Design the outer, driving half of a track sprocket for a school robot. z = 0 is the rim's outer face, positive outward.

- Track: 8.1 mm pitch, 3.2 mm knuckles, 162 mm fed per turn. The end knuckles are free for teeth from z 0.9 to -2.6. Guide horns dip to radius 18 at z -7.1 to -8.7 and -23.5 to -25.1.
- Coupler: 12 mm shoulder at z -32, then a tongue 10.7 mm long, 8 mm across, tapering 0.5° a side, with parallel flats 6 mm apart. A 4.6 mm nose ends at z -19, where an M3 cap screw with a 5.5 mm head goes in from outside.
- Inner half: 4.2 mm long, ending at z -32, bore 12.05 mm with flats 10.05 mm apart. Its teeth must line up with yours; one lies midway between the flats.

Stall torque is 0.25 N m and the wheel load 14.5 N, with 8.7 N sideways at the floor in a skid. Moulds open in a straight pull. Volume: 6,000 a year.

At 162 mm a turn and 8.1 mm pitch the wheel needs 20 teeth. I mould it in ABS, parted so that one side forms the face and screw recess and the other forms the spokes and socket.

The rim is 55.5 mm across and 2.2 mm thick, so it stays within the free end of the knuckles. Ten tapered spokes join it to the hub. Their backs curve inward to pass under the guide horns.

An 11.5 mm recess leads the screw down to a 2 mm web at z -19. Its 4.75 mm hole lets the coupler's nose through, so the screw tightens on metal. The socket behind is 11 mm deep and closes by 0.5° a side for release. It leaves 0.08 mm across the flats near the tongue's end. At stall the flats see roughly 5 MPa if the load spreads over their full length. At first only the deep end touches, so this needs a test.

The hub's end is an 11.9 mm spigot with two flats. They key the inner half, and the steps where they end stop it. Hub walls are near 1.8 mm to limit sink marks, except behind the socket's flats. There, between the web and the steps, the wall is up to 3 mm thick and may sink and pull the flats hollow, so the socket must be measured on the first mouldings.

The part in build123d (millimetres):

```python
"""Sprocket outer."""

import math
from build123d import *

CUT = Mode.SUBTRACT
DRAFT, EDGE, COVE = 1.0, 0.3, 0.5
PITCH = 8.1
KNUCKLE_R = 1.6
TEETH = 20
SPROCKET_D = 55.5
RIM_T = 2.2
TOOTH_W = 4.6
TOOTH_TIP_R = 1.1
TOOTH_ROOT_R = 1.0
PITCH_R = PITCH / 2 / math.sin(math.pi / TEETH)
ROOT_R = PITCH_R - KNUCKLE_R - 0.02
BAND_R, BAND_H, RIVET_D = (21.2, 23.5), 0.3, 1.3
SPOKES, SPOKE_ROOT, SPOKE_TIP, SPOKE_DEPTH, SPOKE_EDGE_R, SPOKE_PHASE = 10, 2.6, 1.3, 15.0, 0.5, 9
OPENING_R, LIP_Z, RIM_DEPTH = 18.4, -1.4, 4.4
HUB_D, HUB_Z, HUB_RING_D, RECESS_D, WALL = 22.5, -3.6, 18.0, 11.5, 1.8
RECESS_Z, WEB_T, SOCKET_L = -19.0, 2.0, 11.0
SPIGOT_D, SPIGOT_AF, INNER_HUB_L, LEAD_IN = 11.9, 9.9, 4.2, 0.6  # the inner half is keyed and cemented on the outer half's spigot
TONGUE_D = 8.0
TONGUE_AF = 6.0
TONGUE_PLAY = 0.08
TONGUE_TAPER = 0.5
NOSE_HOLE = 4.75
TONGUE_L = SOCKET_L - EDGE


def polar(r, degrees, x=0.0, y=0.0):
    return (x + r * math.cos(math.radians(degrees)), y + r * math.sin(math.radians(degrees)))


def lean(height, degrees=DRAFT):
    """How far a drafted wall moves over its height."""
    return abs(height) * math.tan(math.radians(degrees))


def outline(points, plane=Plane.XY):
    """A closed polygon; a third number on a point rounds that corner."""
    with BuildSketch(plane) as sketch:
        with BuildLine():
            Polyline(*[point[:2] for point in points], close=True)
        make_face()
        for x, y, radius in [point for point in points if len(point) == 3]:
            fillet(corners_near(sketch, (x, y)), radius)
    return sketch.sketch


def turned(points, mode=Mode.ADD):
    """A profile of (radius, z) points revolved about z, in the part that is being built."""
    revolve(outline(points, Plane.XZ), Axis.Z, mode=mode)


def corners_near(sketch, *points):
    return [sketch.vertices().sort_by_distance((x, y, 0))[0] for x, y in points]


def toothed_rim():
    """A ring of teeth from z = -RIM_T to 0, with its raised band and dummy rivets."""
    tip = SPROCKET_D / 2 - TOOTH_TIP_R
    flank = polar(TOOTH_TIP_R, 62, tip)
    with BuildSketch() as tooth:
        with BuildLine():
            Polyline(flank, (ROOT_R - 0.5, TOOTH_W / 2), (ROOT_R - 0.5, -TOOTH_W / 2), (flank[0], -flank[1]))
            ThreePointArc((flank[0], -flank[1]), (SPROCKET_D / 2, 0), flank)
        make_face()
    with BuildPart() as rim:
        with BuildSketch() as ring:
            Circle(ROOT_R)
            with PolarLocations(0, TEETH):
                add(tooth)
            fillet([corner for corner in ring.vertices() if abs(math.hypot(corner.X, corner.Y) - ROOT_R) < 0.01], TOOTH_ROOT_R)
            Circle(BAND_R[0] - 1, mode=CUT)
        extrude(amount=-RIM_T)
        turned([(BAND_R[0] - 0.1, 0), (BAND_R[0], BAND_H), (BAND_R[1], BAND_H), (BAND_R[1] + 0.1, 0)])
        with Locations((0, 0, BAND_H)), PolarLocations(sum(BAND_R) / 2, TEETH):
            Cone(RIVET_D / 2, RIVET_D / 4, 0.4, align=(Align.CENTER, Align.CENTER, Align.MIN))
    return rim.part


def two_flats(d, across, z):
    """A round section with two flats, for the socket that takes the coupler's tongue."""
    with BuildSketch(Plane.XY.offset(z)) as section:
        Circle(d / 2)
        Rectangle(2 * d, across, mode=Mode.INTERSECT)
    return section.sketch


hub, recess, floor, ring = HUB_D / 2, RECESS_D / 2, RECESS_Z - WEB_T, HUB_RING_D / 2
slant, deep, end, hole = lean(SPOKE_DEPTH + HUB_Z), lean(RECESS_Z - HUB_Z), floor - SOCKET_L, NOSE_HOLE / 2
mouth, across = TONGUE_D + TONGUE_PLAY, TONGUE_AF + TONGUE_PLAY + 2 * lean(TONGUE_L - 2, TONGUE_TAPER)
with BuildPart() as spoke:
    sections = []
    for z, thinner in ((0, 0), (-SPOKE_DEPTH, lean(SPOKE_DEPTH))):
        root, tip = SPOKE_ROOT / 2 - thinner, SPOKE_TIP / 2 - thinner
        sections.append(outline([(hub - 1, -root), (OPENING_R + 1, -tip), (OPENING_R + 1, tip), (hub - 1, root)], Plane.XY.offset(z)))
    loft(sections, ruled=True)
    with BuildSketch(Plane.XZ):
        with BuildLine():
            Polyline((hub - 1, -SPOKE_DEPTH), (hub - 1, HUB_Z - 0.5), (OPENING_R + 0.5, LIP_Z), (OPENING_R + 0.5, -RIM_DEPTH))
            RadiusArc((OPENING_R + 0.5, -RIM_DEPTH), (hub - 1, -SPOKE_DEPTH), 30)
        make_face()
    extrude(amount=SPOKE_ROOT, both=True, mode=Mode.INTERSECT)
    crest = max(spoke.faces(), key=lambda face: face.normal_at().Z)
    fillet(crest.edges().sort_by(SortBy.LENGTH)[-2:], SPOKE_EDGE_R)
with BuildPart() as sprocket:
    add(toothed_rim())
    lip = BAND_R[0] - 0.9
    turned([(lip, 0), (OPENING_R, LIP_Z), (OPENING_R + 0.1, -RIM_DEPTH), (lip - 0.1, -RIM_DEPTH), (lip + 0.1, -RIM_T), (lip + 0.1, 0)])
    # Hub: the screw's recess, with a fine ring on its face and a cored ring behind it
    turned([(recess, HUB_Z), (ring - 0.15, HUB_Z), (ring, HUB_Z - 0.15), (ring + 0.15, HUB_Z), (hub - 0.4, HUB_Z), (hub, HUB_Z - 0.4), (hub - slant, -SPOKE_DEPTH),
            (hub - WALL + slant, -SPOKE_DEPTH), (hub - WALL, HUB_Z - WALL, COVE), (recess + WALL, HUB_Z - WALL, COVE), (recess + WALL - deep, RECESS_Z - 1),
            (SPIGOT_D / 2 + lean(SOCKET_L, DRAFT / 2), floor - 0.5), (SPIGOT_D / 2, end), (hole, end), (hole, RECESS_Z), (recess - deep, RECESS_Z, COVE)])
    # Socket for the coupler's tongue, and two flats that key and stop the inner half
    extrude(two_flats(mouth, across, end), SOCKET_L, taper=TONGUE_TAPER, mode=CUT)
    extrude(two_flats(mouth + 2 * COVE, across + 2 * COVE, end), LEAD_IN, taper=45, mode=CUT)
    for side in (-1, 1):
        flat = [(SPIGOT_AF / 2, end), (SPIGOT_AF / 2 + lean(INNER_HUB_L, DRAFT / 2), end + INNER_HUB_L), (hub, end + INNER_HUB_L), (hub, end)]
        extrude(outline([(side * y, z) for y, z in flat], Plane.YZ), hub, both=True, mode=CUT)
    with PolarLocations(0, SPOKES, SPOKE_PHASE):
        add(spoke)

result = sprocket.part
```
